Inside the square mast of a patrol robot a lidar must stand firm and level. This part carries it; 100 a year.

Datum: the mast's axis at the lidar's base, x to the tail, y to the right.

- Mast: extruded tube, 92 mm inside, but the raw bore can be 1 mm tighter. The part is pushed in from the end.
- Countersunk M4 screws come through the tube's walls 7 mm below the base: one in the middle of the tail wall, two in the right wall, 22.65 mm to each side.
- Lidar: 87 mm across, 0.48 kg, with M4 threads at (±20, ±20) in its base and its cable in the middle.
- Four 3 mm camera leads come down past the lidar, where only the tube's corners leave room. Two pass at (38.5, 38.5) and two at (-38.5, 38.5).
- The robot's wheels drop off kerbs, so nothing may rattle.

A block made to fit 92 mm would jam in a tight tube, and one made smaller would rattle. So I make it 90.6 mm square, which passes the tightest bore, and let the three screws pull it hard against the tail and right walls. The outline is shifted by 0.7 mm toward both, which keeps the lidar on the mast's axis. In the tightest tube both walls stand 0.5 mm further in and take the threads with them, and countersunk heads can't follow that. So I ask the tube's designer to set out its three holes from the inner faces of these walls, not from the mast's axis: the tail wall's hole 46 mm from the right wall, and the right wall's holes 23.35 and 68.65 mm from the tail wall. My threads lie at the same distances from the block's right and tail faces, so they meet the holes in any tube, and in a 92 mm bore the holes are where the brief has them.

The plate is 14 mm thick, so an M4 thread fits in the middle of its edge with 5 mm of metal above and below. It is milled from 6061-T6, and the edge threads are drilled in a jig.

A 30 mm bore passes the lidar's cable. Four 4.5 mm holes take its screws from below. Two 9 mm holes in the corners pass the camera leads, two in each, outside the drum.

CAD program (CadQuery, mm):

```python
"""Lidar seat. z runs up from its underside, so the lidar's base, the brief's datum, is at z = 14."""

import cadquery as cq

PITCH = {3: 0.5, 4: 0.7, 5: 0.8, 6: 1.0, 8: 1.25, 10: 1.5}
CLEAR = {3: 3.4, 4: 4.5, 5: 5.5, 6: 6.6, 8: 9, 10: 11}
MAST_W = 100
MAST_WALL = 4
MAST_CORNER = 8
LIDAR_SCREWS = 20
SEAT_W = 90.6
PLUG_T = 14
PLUG_BORE = 30
PLUG_LEAD = 38.5
PLUG_LEAD_D = 9
SIDES = (1, -1)


def square(half):
    return mirrored(half, half)


def mirrored(x, y):
    return [(u * x, v * y) for u in SIDES for v in SIDES]


def tapped(body, wall, points, d, depth):
    """A blind thread, drilled three pitches deeper."""
    return (
        body.copyWorkplane(wall)
        .pushPoints(points)
        .cboreHole(d - PITCH[d], d, depth, depth + 3 * PITCH[d])
    )


MAST_INSIDE = MAST_W - 2 * MAST_WALL

PLUG_LEADS = [(PLUG_LEAD, PLUG_LEAD), (-PLUG_LEAD, PLUG_LEAD)]

seat = (
    cq.Workplane("XY")
    .center((MAST_INSIDE - SEAT_W) / 2, (MAST_INSIDE - SEAT_W) / 2)
    .rect(SEAT_W, SEAT_W)
    .extrude(PLUG_T)
    .edges("|Z")
    .fillet(MAST_CORNER - MAST_WALL + 1)
    .faces(">Z")
    .workplane(origin=(0, 0, PLUG_T))
    .hole(PLUG_BORE)
    .pushPoints(square(LIDAR_SCREWS))
    .hole(CLEAR[4])
    .pushPoints(PLUG_LEADS)
    .hole(PLUG_LEAD_D)
)

# They draw the lidar's seat against two walls of the mast: one at the tail, and two at the right.
tail = cq.Workplane("YZ", origin=(MAST_INSIDE / 2, 0, PLUG_T / 2))
right = cq.Workplane("ZX", origin=(0, MAST_INSIDE / 2, PLUG_T / 2))
seat = tapped(seat, tail, [(0, 0)], 4, 10)
seat = tapped(seat, right, [(0, hand * SEAT_W / 4) for hand in SIDES], 4, 10)

result = seat
```
